Before anyone works under a loader's raised arms, one of these props is laid over the bare rod of each of the two lift cylinders, so that the arms cannot come down. The rod is 30 mm across and bare for 450 mm between the cylinder's gland and the rod's clevis; separate end plates will fit inside the prop and centre it with the rod's axis 27 mm from its back, and two 8 mm pins must keep it on. It has to bear 50 kN along the rod if someone powers the loaded arms down onto it; between uses it hangs outdoors on a flat body side with two M8 threads 340 mm apart, and 120 are needed a year.

The prop must go on from one side and then act as a column, so it is an open channel, folded from 4 mm S235. It is 66 wide and 58 deep, which takes the rod with room for the end plates.

It is 410 long. That leaves 40 of the bare rod free, so it drops in easily and the arms then settle on it.

The weakest section is at the pin holes, with about 600 mm² left. There 50 kN gives about 80 MPa, and since the rod lies some 10 mm off that section's centre, bending adds about 110 at the rims. The sum of 190 stays below the yield of 235, for a case that is already misuse.

Two 8.5 holes in each leg, 270 apart and 48 from the back, put the pins 2 mm past the rod. Two 9 mm holes in the back, 340 apart, take the M8 screws for stowing.

CAD program (build123d, mm):

```python
"""Service prop. A channel that is laid over a lift rod to hold the arms up, and pinned under the rod."""

from math import atan2, cos, degrees, dist, pi, radians, sin, tan
from build123d import *

CLEAR = {4: 4.5, 6: 6.6, 8: 9, 10: 11, 12: 13.5, 16: 17.5}  # ISO 273, medium
EDGE_BREAK = 0.3  # on the cut edges that a hand meets: small pieces are tumbled, plates with bores are chamfer milled, and the others are brushed
LARGEST_SCREW_HOLE = 14  # up to this, a hole lies under a head, and its edge stays square
COVER_T = 4
PROP_L = 410
PROP_PITCH = 340
PROP_W = 66
PROP_H = 58
PROP_PIN_D = 8
PROP_PIN_H = 48
PROP_PIN_PITCH = 270


def heading(a, b):
    return degrees(atan2(b[1] - a[1], b[0] - a[0]))


def step(point, length, angle):
    return point[0] + length * cos(radians(angle)), point[1] + length * sin(radians(angle))


def circle_of(count, diameter, centre=(0, 0), start=0):
    return [step(centre, diameter / 2, start + 360 * k / count) for k in range(count)]


def swing(a, b, c):
    """How far the way a, b, c turns left at b."""
    return (heading(b, c) - heading(a, b) + 180) % 360 - 180


def outline(*corners):
    """A face through corners (x, y) or (x, y, radius)."""
    runs = []
    for a, b, c in zip(corners[-1:] + corners, corners, corners[1:] + corners[:1]):
        radius, turn = b[2] if len(b) > 2 else 0, swing(a, b, c)
        back = radius * tan(radians(abs(turn)) / 2)
        middle = step(b, radius / cos(radians(turn) / 2) - radius, heading(a, b) + turn / 2 + (90 if turn > 0 else -90))
        runs.append((step(b, -back, heading(a, b)), middle, step(b, back, heading(b, c))))
    edges = []
    for (start, middle, end), after in zip(runs, runs[1:] + runs[:1]):
        edges += [Edge.make_three_point_arc(start, middle, end)] if dist(start, end) > 1e-6 else []
        edges += [Edge.make_line(end, after[0])] if dist(end, after[0]) > 1e-6 else []
    face = Face(Wire(edges))
    return face if face.normal_at().Z > 0 else -face


def fold(path, t, radius):
    """The section of a folded sheet: path is its outer face, and the metal lies to the right of it."""
    outer, inner = [path[0]], [step(path[0], t, heading(*path[:2]) - 90)]
    for a, b, c in zip(path, path[1:], path[2:]):
        turn = swing(a, b, c)
        outer.append((*b, radius + t * (turn < 0)))
        inner.append((*step(b, t / cos(radians(turn / 2)), heading(a, b) + turn / 2 - 90), radius + t * (turn > 0)))
    return outline(*outer, path[-1], step(path[-1], t, heading(*path[-2:]) - 90), *inner[::-1])


def pierce(plane, points, d, depth):
    """Holes into the part from that plane."""
    with BuildSketch(plane) as sketch:
        with Locations(*points):
            Circle(d / 2)
    extrude([plane * f for f in sketch.sketch_local.faces()], amount=depth, dir=-plane.z_dir, mode=Mode.SUBTRACT)


def brush(sheet, t, size):
    """Breaks the cut edges of a sheet or tube with a wall t thick, but for its screw holes, as a brush does before it is painted. With size 0 it stays as cut."""
    normals = {}
    for face in sheet.faces() if size else ():
        for edge in face.edges():
            normals.setdefault(edge, []).append(face.normal_at(edge @ 0.5))
    square = [edge for edge, (first, *others) in normals.items() if others and abs(first.dot(others[0])) < 0.01]
    rims = [edge for edge in square if abs(edge.length - t) > 1e-4 and not (edge.is_closed and edge.length < pi * LARGEST_SCREW_HOLE)]
    if rims:
        chamfer(rims, size)


edge = EDGE_BREAK

half = PROP_W / 2
with BuildPart() as prop:
    extrude(Plane.YZ * fold([(half, PROP_H), (half, 0), (-half, 0), (-half, PROP_H)], COVER_T, 5), amount=PROP_L / 2, both=True)
    pierce(Plane.XY.offset(COVER_T), circle_of(2, PROP_PITCH), CLEAR[8], COVER_T)
    pierce(Plane.XZ.offset(half), circle_of(2, PROP_PIN_PITCH, (0, PROP_PIN_H)), PROP_PIN_D + 0.5, PROP_W)
    brush(prop, COVER_T, edge)

result = prop.part
```
